Each finger of a robot gripper is guided by a link on the side toward the work. x runs from its foot pin to its finger pin, 57.1 mm away; z runs along the pins from the middle of the gripper's head, and y points toward the work.
- Foot: the gripper's head is 29 mm thick, with a bush for a 4 mm pin in each side. As the link swings 46° to close, it passes over the head, whose top reaches x = 26.5.
- Finger: an eye from z = −6 to 2, 5.5 mm in radius, with a bush for a 4 mm pin, 28 long. Beside it a coil spring fills z = 2.3 to 9.3; its 0.7 mm wire leg, 15 long, pushes on this link.
- The pins are held in the link.
- Pull: up to 790 N. Round work may also lean on the link's face.
- 4,000 needed yearly.

The link has to straddle a 29 mm head at one end and hold a narrow finger at the other, so its plan changes along its length. The foot is an arch, 39 mm wide outside and 29.4 inside, open to x = 32.5 and so clear of the head when closed. Then it narrows to a 24 mm waist and widens to a 27 mm fork.

The fork's slot runs from z = −6.15 to 9.6 and takes eye and spring together. That leaves unequal cheeks of 7.35 and 3.9 mm. The eye sits nearer the thick one, which takes about 500 of the 790 N; beside the pin holes both see roughly 10 MPa.

A 3 mm groove in the face toward the work seats the spring's leg. From the side the link is 11 mm deep and bowed 1.5 mm toward the work. I mill it from 6061-T6, the plan half from each side, with 3.98 mm holes that grip the pins, and anodise it.

The model, in build123d:

```python
"""Inner link."""

import math
from build123d import *

EDGE = 0.4
PIN_EDGE = 0.3
KNUCKLE_ARM, BAR_ARM = Vector(31.5, 0), Vector(6.1, 43)
LINK_ARM = KNUCKLE_ARM + BAR_ARM
EYE_R = 5.5
LEVER_T = 12
FORK_GAP = 12.3
BAR_W = 27
PIVOT_PIN = 4
LINK_W, LINK_GAP, LINK_BOW, LINK_FORK, LINK_ARCH, NOSE_DEPTH = 39, 29.4, 1.5, 32.5, 7, 11.5
LINK_SHOULDER, LINK_WAIST, LINK_WAIST_W, LINK_NOSE, LINK_BLEND = 30, 38.5, 22, 49, 10
FINGER_EYE_T = 8
MILL_R = 3.1
SPRING_L = 7
SPRING_LEGS = (15, 11)
SPRING_FLOOR = FINGER_EYE_T - LEVER_T / 2
LEG_GROOVE = 3
LEG_FLOOR = 2.5
SPRING_Z = SPRING_FLOOR + 0.3
DOWN = (Align.CENTER, Align.CENTER, Align.MAX)
FLIP = Rot(180, 0, 0)


def lead_in(d, depth=EDGE, slope=45):
    Cone(d / 2, d / 2 + depth * math.tan(math.radians(slope)), depth, align=DOWN, mode=Mode.SUBTRACT)


def pivot_hole(d, thickness):
    """Through a piece that lies evenly about z = 0, with a lead-in at each end."""
    Hole(d / 2)
    with Locations(Pos(0, 0, thickness / 2), Pos(0, 0, -thickness / 2) * FLIP):
        lead_in(d, PIN_EDGE)


NOSE_FORK = (-FORK_GAP / 2, SPRING_Z + SPRING_L + 0.3)
LEG_SEAT = Vector(LINK_ARM.length - SPRING_LEGS[0] - 2, LEG_FLOOR, NOSE_FORK[1] - LEG_GROOVE / 2)


def link_outline():
    """From the side: bowed toward the work."""
    with BuildSketch() as outline:
        with BuildLine(mode=Mode.PRIVATE):
            bow = ThreePointArc((0, 0), (LINK_ARM.length / 2, LINK_BOW), (LINK_ARM.length, 0))
        SlotArc(bow, 2 * EYE_R)
    return outline.sketch


def link_plan():
    """From the work: an arch over the palm, a waist, and a narrow fork for the finger and its spring."""
    foot, nose = -EYE_R - 1, LINK_ARM.length + EYE_R + 1
    side = [(foot, LINK_W / 2), (LINK_SHOULDER, LINK_W / 2), (LINK_WAIST, LINK_WAIST_W / 2), (LINK_NOSE, BAR_W / 2), (nose, BAR_W / 2)]
    with BuildSketch() as plan:
        Polygon(*[(x, -y) for x, y in side], *reversed(side), align=None)
        fillet(plan.vertices().filter_by_position(Axis.X, 0, LINK_ARM.length), LINK_BLEND)
        RectangleRounded(2 * LINK_FORK, LINK_GAP, LINK_ARCH, mode=Mode.SUBTRACT)
        with Locations((LINK_ARM.length + NOSE_DEPTH, sum(NOSE_FORK) / 2)):
            RectangleRounded(4 * NOSE_DEPTH, NOSE_FORK[1] - NOSE_FORK[0], MILL_R, mode=Mode.SUBTRACT)
    return plan.sketch


plan = Plane.XZ * link_plan()
with BuildPart() as link:
    extrude(link_outline(), LINK_W / 2, both=True)
    extrude(plan, 2 * EYE_R, both=True, mode=Mode.INTERSECT)
    with BuildSketch(Plane.XZ.offset(-LEG_SEAT.Y)):  # for the spring's leg
        SlotCenterPoint((LINK_ARM.length - EYE_R, LEG_SEAT.Z), (LEG_SEAT.X, LEG_SEAT.Z), LEG_GROOVE)
    extrude(amount=EYE_R, dir=(0, 1, 0), mode=Mode.SUBTRACT)
    pivot_hole(PIVOT_PIN - 0.02, LINK_W)
    with Locations((LINK_ARM.length, 0)):
        pivot_hole(PIVOT_PIN - 0.02, BAR_W)

result = link.part
```
